Design the catch that receives a drone's folding arm at the hub's rim. The arm is a 25 mm round tube, lying level midway between two plates 32 mm apart. It swings in sideways by hand, and has to stay put while the user fits a separate lock pin; the pin does the locking afterwards.

Take the tube's axis as datum. Two vertical M3 bolts pass through both plates at 17 and 25 mm from it, on the side away from the entry. Along the tube, a sleeve on the arm comes within 7 mm of the bolts' line on the inboard side.

In flight the tube pushes up with 169 N; downward there is only the arm's weight. It must not mark the anodised tube. We use 400 a year, outdoors.

The load is one-sided, and that decides the shape: a rigid jaw above and a spring below. The upper jaw fills the 3.5 mm between tube and upper plate, so the 169 N passes through it in compression and hardly bends it.

The lower jaw is a finger 2.4 mm thick with a 0.8 mm barb. It bends about 14 mm from its root, so passing the tube strains it 1.5 × 2.4 × 0.8 / 14² = 1.5 %. A round relief at the root spreads that strain. There is 1.1 mm free under the finger, enough for it to move aside.

Glass-filled nylon is stiff enough for the jaw and springy enough for the finger. Whether its fibres mark the anodising is to be tested. The whole profile is flat, so I rout it from plate, 8 mm thick, which keeps clear of the sleeve. The two 3.4 mm bolt holes are then drilled across and countersunk underneath, so that the clip finds its bolts easily.

CAD program (FreeCAD, mm):

```python
"""Arm clip. The tube runs along Z and enters from +X. The rigid upper jaw takes the thrust; the lower one is a spring finger."""

import math
import FreeCAD as App
import Part
from FreeCAD import Vector

M3_CLEAR = 3.4
LEAD_IN = 0.5
TUBE_D = 25
HUB_GAP = 32
CLIP_T = 8
CLIP_BOLTS = (-17, -25)
FINGER_ROOT, FINGER_T, BARB = -12, 2.4, 0.8


def polar(r, angle):
    return Vector(r * math.cos(math.radians(angle)), r * math.sin(math.radians(angle)), 0)


def lead_in(d, mouth, inward):
    """The countersink at a hole's mouth."""
    return Part.makeCone(d / 2 + LEAD_IN, 0, d / 2 + LEAD_IN, mouth, inward)


r, top, tail = TUBE_D / 2, HUB_GAP / 2, CLIP_BOLTS[1] - 4
crest, sole = Vector(math.sqrt(r ** 2 - (r - BARB) ** 2), BARB - r, 0), -r - FINGER_T
relief = polar(r, 220)
relief_r = (r + relief.y) / 2
relief_end = Vector(relief.x, -r, 0)

outline = Part.makePolygon([
    crest,
    Vector(8, -r - 0.8, 0),
    Vector(8, sole + 0.5, 0),
    Vector(0, sole, 0),
    Vector(FINGER_ROOT, sole, 0),
    Vector(FINGER_ROOT - 2, -top, 0),
    Vector(tail, -top, 0),
    Vector(tail, top, 0),
    Vector(8, top, 0),
    Vector(8, r + 1, 0),
    Vector(5, r, 0),
    Vector(0, r, 0),
])
seat = [
    Part.Arc(Vector(0, r, 0), Vector(-r, 0, 0), relief).toShape(),
    Part.Arc(relief, Vector(relief.x - relief_r, relief.y - relief_r, 0), relief_end).toShape(),
    Part.LineSegment(relief_end, Vector(0, -r, 0)).toShape(),
    Part.Arc(Vector(0, -r, 0), polar(r, 280), crest).toShape(),
]
profile = Part.Face(Part.Wire(outline.Edges + seat))
profile.translate(Vector(0, 0, -CLIP_T / 2))
clip = profile.extrude(Vector(0, 0, CLIP_T))

for x in CLIP_BOLTS:
    mouth = Vector(x, -top, 0)
    clip = clip.cut(Part.makeCylinder(M3_CLEAR / 2, 2 * top, mouth, Vector(0, 1, 0)))
    clip = clip.cut(lead_in(M3_CLEAR, mouth, Vector(0, 1, 0)))

result = clip
Part.show(result)
```
